A powered leg brace moves a child's thigh through this soft band, just above the knee. 200 are needed a year.

- Limb: about 360 mm round, clothed, and strapped in for long sessions.
- Force: up to 150 N, forward or back.
- Behind it: a rigid metal arm along the outer side of the limb, which bends round behind the thigh to the band's base. The band's strap is fixed to that arm by two M4 screws at (-6, -10) and (6, 10) mm from the middle of the band's base. Their 12 mm washers and heads stand 3.2 mm toward the limb.
- Round it: a 38 mm webbing strap, sewn on, which closes in a buckle opposite the base.
- Room: the other thigh's band passes close by, so it may be at most 110 mm wide across the legs.
- It must open fully, so that the leg can be laid in.

The band must spread 150 N and hide two screw heads from the skin. Padded cloth 5 mm thick does the first, but soft padding alone would fail the second. The heads stand 3.2 mm high in 13 mm holes, so they lie 1.8 mm below the padding's surface while it is slack. But the holes must go right through the padding for the screws and their key, and once it is squeezed by more than 1.8 mm, or 36%, bare heads would press on the leg; soft foam gives that much under 10 kPa. The band therefore has a core of closed-cell foam that gives less than 1 mm at 40 kPa, which keeps the heads at least 0.8 mm below its surface. A flap of the same foam and cloth, 3 mm thick, 60 mm wide and 64 mm high, covers both holes on the limb's side. It is cut 62 mm wide, as it follows the band's curve. Sewn along one upright edge only, the flap lifts for the screws.

At 64 mm high it is wider than the 38 mm strap, so the webbing's edges never reach the leg. Over its 98 mm inside width, 150 N would press with about 24 kPa if the whole height bore evenly. Padding this thin spreads the load little past the webbing, so where the strap pulls, only its 38 mm count: about 40 kPa.

It is cut flat, 368 by 64 mm with rounded corners, and shaped over a form to a rounded loop 108 mm wide and 122 mm deep. That is about 355 mm round inside, over the flap, to suit the limb, and it keeps within the room between the legs. The ends stop 6 mm apart under the buckle. The strap can therefore draw them together on a thinner leg, and the whole band opens there to take the leg in.

The part in OpenSCAD (millimetres):

```openscad
// Thigh cuff.

$fn = 180;

CUFF_T = 5;  // its core is closed-cell foam that gives less than 1 mm at 40 kPa
CUFF_GAP = 6;
THIGH_BAND = [108, 122, 64, 41, 41];  // width, deep, height, base_r, open_r
WEB_WASHER_D = 12;
WEB_SCREWS = [[-6, -10], [6, 10]];
FLAP_W = 60;  // hides the screws' heads from the limb
FLAP_T = 3;
CORNER_R = 6;  // corners of the band's two ends
eps = 0.01;

// The band's outline seen along the limb, moved inward by inset
module outline(band, inset = 0) {
    width = band[0];
    deep = band[1];
    base_r = band[3];
    open_r = band[4];
    hull()
        for (s = [-1, 1]) {
            translate([s * (width / 2 - base_r), base_r])
                circle(base_r - inset);
            translate([s * (width / 2 - open_r), deep - open_r])
                circle(open_r - inset);
        }
}

module band_profile(band) {
    difference() {
        outline(band);
        outline(band, CUFF_T);
    }
}

// Lies on the band's inside, over the screws' heads, and follows its corners.
module flap_profile(band) {
    intersection() {
        difference() {
            outline(band);
            outline(band, CUFF_T + FLAP_T);
        }
        translate([-FLAP_W / 2, 0])
            square([FLAP_W, band[1] / 2]);
    }
}

// The opening opposite the base, with the rounded corners of the band's ends
module gap_cutter(band) {
    height = band[2];
    translate([0, 0, band[1] - CUFF_T - eps])
        linear_extrude(CUFF_T + 2 * eps)
            difference() {
                square([CUFF_GAP + 2 * CORNER_R, height + 2 * eps], center = true);
                for (s = [-1, 1])
                    translate([s * (CUFF_GAP / 2 + 2 * CORNER_R), 0])
                        offset(r = CORNER_R)
                            square([2 * CORNER_R, height - 2 * CORNER_R], center = true);
            }
}

// The flap is sewn along one upright edge only, and lifts for the screws. Drawn shut, as one piece
module thigh_cuff() {
    difference() {
        rotate([90, 0, 0])
            linear_extrude(THIGH_BAND[2], center = true)
                union() {
                    band_profile(THIGH_BAND);
                    flap_profile(THIGH_BAND);
                }
        gap_cutter(THIGH_BAND);
        // The heads of the strap's screws are sunk in the band.
        for (p = WEB_SCREWS)
            translate([p[0], p[1], -eps])
                cylinder(h = CUFF_T + eps, d = WEB_WASHER_D + 1);
    }
}

thigh_cuff();
```
